This shelf holds a drone's electronics and stops its battery. Datum: x from the centreline, y aft, z up.

It enters from below through an opening 49 mm wide, which ends behind at a latch lug at y 38.5. Two wing tubes cross at y −33 and 24, with undersides at z 54; don't touch them. It hangs from two 2.9 mm screws at x ±8, y −70.5, under a face at z 65, and from an M2 roof screw at x 0, y −4, z 72.

Below hang a controller (holes 30.5 mm square, centre y −43, back at z 43 on 4 mm dampers) and a power board (holes 34 × 52 mm, centre y 8, back at z 44 on 3 mm spacers). Above sits a warm 2 W transmitter (holes 20 mm square, centre y −52, back at z 54). Behind it a radio receiver, 13 × 19 mm, is taped to the shelf, centre y 10.

The battery's rear face is at y −83.5, 44 mm wide, up to z 65. It pushes with 11 N in a hard landing. Forty a year.

Everything hangs on one 2 mm plate, 42 mm wide, which leaves 3.5 mm each side in the opening. Its underside at z 47 suits both the dampers and the spacers.

Two ribs stiffen it. Where they pass under the tubes, their tops stop at z 53, 1 mm below.

The battery's stop is a 2 mm wall, 32 mm wide and as high as the battery's top. Short webs tie it to the two hanging posts, so the 11 N goes into the screws and not into bending the plate. The screw heads sit 12 mm up inside those posts, which lets short screws reach the face above.

Two windows of 22 × 14 mm, one of them under the transmitter, let air and leads through. ASA bears the transmitter's warmth. The deck is printed flat with its posts up; only the two screw recesses need support.

The model, in CadQuery:

```python
"""Deck. Hangs from the battery tray and from one roof screw, clear of the spars that carry the motors."""

import cadquery as cq

LEFT, RIGHT = 1, -1
SIDES = (LEFT, RIGHT)
TUBE_D = 10
PILOT_22, PILOT_29 = 1.8, 2.3  # for thread-forming screws 2.2 and 2.9
WING_Z = 51
MAIN_SPAR = (45, 8, TUBE_D, 372)  # y from the wing's leading edge, z from its underside in the middle, diameter, half length
POD = [(-193, 24.5, 20.5, 65.5), (-183, 29, 15, 70.5), (-168, 32.3, 10, 73.5), (-146, 34.3, 5.5, 75), (-120, 35.3, 2.5, 76.3), (-92, 36, 0.5, 77.3), (-60, 36.3, 0, 78),
       (-30, 36, 0, 77.8), (0, 35, 1, 76.5), (25, 33, 4, 73.5), (50, 29, 11, 68.5), (70, 24, 20, 65), (90, 17.5, 30, 62.5), (112, 11.5, 39, 61)]  # y, half width, keel, roof
NOSE_Y = POD[0][0]
ROOF_SCREWS = [(-116, 72), (-4, 72)]  # y, top of the battery tray and of the deck's post
WEIGHT_Y = NOSE_Y + 14.2
WEIGHT_T = 3
WEIGHT_COUNT = 2
WEIGHT_END = WEIGHT_Y + WEIGHT_COUNT * WEIGHT_T
BUMPER_H = 5
BATTERY_SIZE, BATTERY_TOP, BATTERY_PLAY = (44, 46, 84), 65, 0.3  # width, height, length of a short pack
BATTERY_FRONT = WEIGHT_END + BUMPER_H + BATTERY_PLAY
BATTERY_END = BATTERY_FRONT + BATTERY_SIZE[2]
CARRIER_HALF = 16
CARRIER_RIB = 8
DECK_Z, DECK_T, DECK_HALF, DECK_Y, DECK_RIB = 47, 2, 21, (BATTERY_END + BATTERY_PLAY, 38), 14
DECK_SCREWS = [(side * CARRIER_RIB, -70.5) for side in SIDES]
DECK_SEAT = 59
FC_Y = -43
FC_PITCH = 30.5
PCB_T = 1.6
FC_HOLES = [(i * FC_PITCH / 2, FC_Y + j * FC_PITCH / 2) for i in SIDES for j in SIDES]
BOARD_Y = 8
BOARD_HOLE = 3.2
BOARD_HOLES = [(i * 17, j * 26) for i in SIDES for j in SIDES]
VIDEO_Y = -52
VIDEO_Z = 54
VIDEO_PITCH = 20
VIDEO_HOLES = [(i * VIDEO_PITCH / 2, j * VIDEO_PITCH / 2) for i in SIDES for j in SIDES]


def block(xs, ys, zs):
    """A box between limits."""
    size = [b - a for a, b in (xs, ys, zs)]
    return cq.Workplane("XY").box(*size, centered=False).translate((xs[0], ys[0], zs[0]))


def span(middle, size):
    return middle - size / 2, middle + size / 2


def rods(points, d, top):
    """Round bosses or holes from the deck's underside up to a height."""
    return cq.Workplane("XY", origin=(0, 0, DECK_Z)).pushPoints(points).circle(d / 2).extrude(top - DECK_Z)


y, z = ROOF_SCREWS[1]
rib_top = WING_Z + MAIN_SPAR[1] - TUBE_D / 2 - 1
posts = ((FC_HOLES, 6.5, PILOT_29, rib_top + 0.4), ([(u, BOARD_Y + v) for u, v in BOARD_HOLES], 6.5, PILOT_29, rib_top + 3), ([(u, VIDEO_Y + v) for u, v in VIDEO_HOLES], 5, PILOT_22, VIDEO_Z))

deck = block((-DECK_HALF, DECK_HALF), DECK_Y, (DECK_Z, DECK_Z + DECK_T)).edges("|Z").fillet(3)
windows = (
    cq.Workplane("XY", origin=(0, 0, DECK_Z))
    .pushPoints([(0, VIDEO_Y), (0, FC_Y + 17)])
    .rect(22, 14)
    .extrude(DECK_T)
    .edges("|Z")
    .fillet(3)
)
deck = deck.cut(windows)  # the cooling air and the radio's lead pass here

for side in SIDES:
    deck = deck.union(block(span(side * DECK_RIB, 2.4), (DECK_Y[0], DECK_Y[1] - 5), (DECK_Z, rib_top)))
    deck = deck.union(block(span(side * DECK_RIB, 2.4), (VIDEO_Y - 2, VIDEO_Y + VIDEO_PITCH / 2), (DECK_Z, VIDEO_Z + PCB_T)))  # pilots the video transmitter
deck = deck.union(block(span(0, 2 * CARRIER_HALF), (DECK_Y[0], DECK_Y[0] + DECK_T), (DECK_Z, BATTERY_TOP)))  # the battery's rear stop

for u, v in DECK_SCREWS:
    deck = deck.union(block(span(u, DECK_T), (DECK_Y[0], v), (DECK_Z, BATTERY_TOP)))  # ties the stop to a post
deck = (
    deck.union(rods(DECK_SCREWS, 8.6, BATTERY_TOP))
    .cut(rods(DECK_SCREWS, 6, DECK_SEAT))
    .cut(rods(DECK_SCREWS, BOARD_HOLE, BATTERY_TOP))
)

roof_post = cq.Workplane(obj=cq.Solid.makeCone(7.5 / 2, 7 / 2, z - DECK_Z, pnt=cq.Vector(0, y, DECK_Z)))
roof_pilot = cq.Workplane("XY", origin=(0, y, z)).circle(3 / 2).extrude(-7)
deck = deck.union(roof_post).cut(roof_pilot)

for holes, d, pilot, top in posts:
    deck = deck.union(rods(holes, d, top)).cut(rods(holes, pilot, top))

result = deck
```
